A robot's arm is a thin plastic shell that can't carry its tray. I need the load-bearing core inside, from the shoulder down to the elbow and forward into the hand.

Take the lower shoulder bolt, on the shoulder's mounting face, as datum. The second bolt is 46 above it. The tray frame's underside lies 209.5 below the datum; its bolts are 34 outboard, at 140 and 245 forward. At all four bolts a steel boss, 14 across and 24 long, stands between the mounting face and your part, which must hold it.

The forearm's hollow runs from 12 to 51 below the tray frame and ends about 290 forward. An 8 mm cable tube passes down the outboard side, its axis 49 from the shoulder face.

One arm may have to hold 69 N at 274 forward plus a guest's 100 N at 453 forward. Output is 400 a year, for indoor use.

The load makes a moment of 69 × 0.274 + 100 × 0.453 = 64 N m, which the upright part carries all the way to the shoulder bolts. A square steel tube of 20 mm with a 2 mm wall has a section modulus of about 725 mm³, so the stress is 89 MPa. Mild steel yields at 235.

Square tube also gives the bosses flat faces to stand on. With its centre 34 outboard, its inner face is exactly a boss length from the shoulder, and its outer face leaves 1 mm to the cable tube. In the forearm its top is 24 below the tray frame, inside the hollow.

I make it in one piece with a single bend at the elbow, on a centreline radius of 60. A mitre would put a weld where the moment is still high. The upright leg drops 301.5 mm and starts 12 above the upper bolt; the forearm runs 262 forward, 17 past the last boss. It is powder coated once the bosses are on.

CAD program (FreeCAD, mm):

```python
"""Forearm support. From the shoulder down to the elbow and forward into the hand.

The origin is the middle of the tube's top end, 34 outboard of the lower shoulder bolt's datum and 58 above it; z is up and -y forward.
The heights in TRAYS, SUPPORT_TOP and SUPPORT_Z count from the floor, where the lower shoulder bolt is at 1090.
"""

import math

import FreeCAD as App
import Part
from FreeCAD import Vector

TRAYS = [(-255, 883), (-293, 688)]  # y of the middle, z of the frame under it
CARRIER_T = 2.5
TUBE_WALL = 2
SUPPORT, SUPPORT_R, SUPPORT_BEND, SUPPORT_TOP, SUPPORT_END = 20, 3, 60, 1148, -262
BOSS_L = 24
SUPPORT_Z = TRAYS[0][1] - CARRIER_T - BOSS_L - SUPPORT / 2


def rounded_square(size, radius):
    half = size / 2
    flat = half - radius
    mid = flat + radius * math.sqrt(0.5)
    x, y = Vector(1, 0, 0), Vector(0, 1, 0)
    edges = []
    for u, v in ((x, y), (y, -x), (-x, -y), (-y, x)):
        start, end = u * half - v * flat, u * half + v * flat
        edges.append(Part.LineSegment(start, end).toShape())
        edges.append(Part.Arc(end, (u + v) * mid, u * flat + v * half).toShape())
    return Part.Face(Part.Wire(edges))


def square_tube(size, radius):
    outer = rounded_square(size, radius)
    inner = rounded_square(size - 2 * TUBE_WALL, radius - TUBE_WALL)
    return outer.cut(inner).Faces[0]


drop = SUPPORT_TOP - SUPPORT_Z
section = square_tube(SUPPORT, SUPPORT_R)
bend_start = Vector(0, 0, SUPPORT_BEND - drop)
bend_centre = Vector(0, -SUPPORT_BEND, SUPPORT_BEND - drop)
bend_axis = Vector(-1, 0, 0)

upper = section.extrude(bend_start)
bend_section = section.translated(bend_start)
bend = bend_section.revolve(bend_centre, bend_axis, 90)
lower_section = bend_section.rotated(bend_centre, bend_axis, 90)
lower = lower_section.extrude(Vector(0, SUPPORT_END + SUPPORT_BEND, 0))
support = upper.multiFuse([bend, lower]).removeSplitter()

result = support
Part.show(result)
```
